The gripper of a toy robot must keep its hold when its motor is switched off, without a brake. This part sits on the motor and has to see to that.

Distances run forward from the motor's front face. The knurled shaft is 2 mm thick and ends at 9 mm; round it a boss, 6.1 mm across, stands out 1.6 mm. The driven nylon wheel has 20 straight teeth of module 0.5, 3 mm wide. Its axis crosses at right angles, 6.8 mm ahead and 7.5 mm to the side of the shaft. One turn of the motor must move it by one tooth. The gearbox wall stands at 13.6 mm.

The motor runs at 12,500 rpm and stalls at 3.6 mN m. The wheel pushes back with about 1 N. Greased, indoors, 100,000 a year. It must go on to a fixed depth without a gauge.

One tooth a turn means a single start, with a lead of π × 0.5 = 1.57 mm. The wheel's pitch radius is 5 mm, so the 7.5 mm centres leave a pitch diameter of 5 mm. The lead angle is then atan(1.57 / 15.7) = 5.7 degrees. The wheel cannot drive the worm back as long as friction is above 0.10, which I expect of acetal on nylon; greased, it must be tested.

I mould it in acetal. The mould splits through the axis, and a slide pin forms the bore.

The worm is 10 mm long and starts 2.1 mm ahead of the motor, clear of its boss. That puts the wheel near its middle and leaves 1.5 mm to the wall. The blind bore is 6.9 mm deep, so the shaft's end stops the press at the right place. At 1.94 mm it grips the shaft, with 0.9 mm of wall left under the thread. The groove is 0.14 mm wider than half the lead, for running play.

The part in CadQuery (millimetres):

```python
"""Worm. Single start, right-handed; its groove passes +x at z = 0.

z = 0 is the worm's rear end, 2.1 mm ahead of the motor's front face; z points forward along the shaft, away from the motor.
GRIP_MOTOR_X and WORM_X are the places of that face and that end in the robot; only their difference counts here.
"""

from math import pi, radians, tan
import cadquery as cq

GRIP = 0.06
MOTOR_SHAFT = 2
MOTOR_SHAFT_L = 9
MODULE = 0.5
WORM_D = 5
WORM_L = 10
WORM_LEAD = pi * MODULE
GRIP_MOTOR_X, WORM_X = 32.2, 34.3


def slope(angle):
    return tan(radians(angle))


def seat(d, mouth, floor):
    """Blind hole for a pin or screw, with a lead-in."""
    lead = 0.3 if floor > mouth else -0.3
    return (
        cq.Workplane("XZ")
        .polyline([(0, mouth), (d / 2 + 0.3, mouth), (d / 2, mouth + lead), (d / 2, floor), (0, floor)])
        .close()
        .revolve(360, (0, 0, 0), (0, 1, 0))
    )


WORM_BORE = GRIP_MOTOR_X + MOTOR_SHAFT_L - WORM_X  # the shaft's end stops the press

root, tip = WORM_D / 2 - 1.2 * MODULE, WORM_D / 2 + MODULE
half = lambda r: WORM_LEAD / 4 + 0.07 + (r - WORM_D / 2) * slope(20)
groove = [(r, side * half(r)) for r, side in ((root, -1), (tip + 0.1, -1), (tip + 0.1, 1), (root, 1))]
turns = round(WORM_L / WORM_LEAD) + 2
start = (0, 0, -WORM_LEAD)
helix = cq.Wire.makeHelix(WORM_LEAD, turns * WORM_LEAD, WORM_D / 2, center=cq.Vector(*start))
thread = cq.Workplane("XZ", origin=start).polyline(groove).close().sweep(cq.Workplane(obj=helix), isFrenet=True)

worm = (
    cq.Workplane("XY")
    .circle(tip)
    .extrude(WORM_L)
    .rotate((0, 0, 0), (0, 0, 1), 100)
    .cut(thread, clean=False)
    .cut(seat(MOTOR_SHAFT - GRIP, 0, WORM_BORE), clean=False)
)

result = worm
```
